- Purpose: carry the bought plastic control head at the top of a walk-behind machine's steering tiller.
- Datum: the rear edge of the tiller's two steel side plates, at the height of the head's seat.
- Side plates: 6 mm thick, inner faces 40 mm apart. They can hold the bracket over as much as 60 mm forward of the datum.
- Head: it rests on the bracket's top face. A groove in its underside is 40.6 mm wide and closed 116 mm behind the datum. Two M8 brass inserts, 16 mm deep, lie on the middle line 27 and 97 mm behind the datum.
- Load: an operator leans on or lifts the handles with 400 N, 217 mm behind the datum.
- Outdoor use; 120 a year.

The head is plastic and the handles sit far behind the tiller, so a steel tongue has to carry the bending. A straight bar of 12 mm S355 plate does it: laser-cut, welded between the side plates and powder-coated.

It is 40 mm wide, which fills the gap between the plates and enters the head's groove. It starts 55 mm ahead of the datum, for weld length on both sides, and ends 115 mm behind it, 1 mm short of the groove's end.

The weakest section is at the first screw hole, where 31 mm of width is left. There 400 N × 190 mm / 744 mm³ gives 102 MPa. Plate of 6 mm would see four times that, 409 MPa, and bend for good.

Two 9 mm holes pass M8 screws from below. The rear corners are rounded to 6 mm.

The part in OpenSCAD (millimetres):

```openscad
// Tiller bracket: y runs rearward, with the datum at y = 1205; z runs up from the underside, with the head's seat at z = 12.

$fn = 96;

TILLER_X = 20;
BRACKET_Y = [1150, 1320];
BRACKET_T = 12;
BRACKET_SCREWS = [[0, 1232], [0, 1302]];
CORNER_R = 6;

eps = 0.1;

front = BRACKET_Y[0];
rear = BRACKET_Y[1];

module outline() {
    hull() {
        translate([-TILLER_X, front])
            square([2 * TILLER_X, rear - front - CORNER_R]);
        for (x = [-1, 1] * (TILLER_X - CORNER_R))
            translate([x, rear - CORNER_R])
                circle(r = CORNER_R);
    }
}

module pierce(d, spots) {
    for (spot = spots)
        translate([spot[0], spot[1], -eps])
            cylinder(d = d, h = BRACKET_T + 2 * eps);
}

difference() {
    linear_extrude(height = BRACKET_T)
        outline();
    pierce(9, BRACKET_SCREWS);
}
```
